Two axes of a robot arm end their travel against cushions. Each cushion is bonded to a 3 mm steel plate, and the plate is screwed to a steel stop. This part is the cushion.

- Smallest seat on the stops: 34 × 30.
- The plate is held by two M5 cap screws, 16 apart on the long centre line. Their heads are 8.5 across and 5 high and are tightened after bonding.
- The struck face must stand 18 above the plate.
- Energy of a runaway hit: 110 J on one axis, where the face meets its post at a slant, and 150 J on the other, where it lands flat. No screw head may be struck.
- Oil and grease splashes.
- Four per robot, 1200 a year.

Energy has to go into as much rubber as the seat can hold, so the pad is 32 × 28 mm, 1 mm inside the seat all round. Nitrile stands the oil, and a hardness of 90 Shore A takes the energy in a short stroke.

Two 10 mm holes run right through, so a key reaches the screws after bonding. The screws clamp steel on steel and never squeeze the rubber. Their heads lie 13 mm below the face, and that is the stroke available before metal is struck. I estimate 150 J for the slanting hit and 260 J for the flat one within that stroke. Both figures need a drop test.

The outline has no undercuts and is cut by water jet from 18 mm sheet, then drilled in a jig, which saves a mould. A laser would char nitrile this thick and give off poisonous fumes.

The model, in CadQuery:

```python
"""Stop pad."""

import cadquery as cq

SINK_D = {3: 6.5, 4: 8, 5: 10, 6: 11, 8: 14, 10: 18, 12: 20}
PAD, PAD_PLATE = (32, 28, 21, 16), 3  # long, wide, thick with its steel plate, between its screws


def pad_screws(centre=0):
    return [(centre - PAD[3] / 2, 0), (centre + PAD[3] / 2, 0)]


result = (
    cq.Workplane("XY")
    .box(PAD[0], PAD[1], PAD[2] - PAD_PLATE, centered=(True, True, False))
    .edges("|Z")
    .fillet(3)
    # room of the screws' heads
    .faces(">Z")
    .workplane(origin=(0, 0, 0))
    .pushPoints(pad_screws())
    .hole(SINK_D[5])
)
```
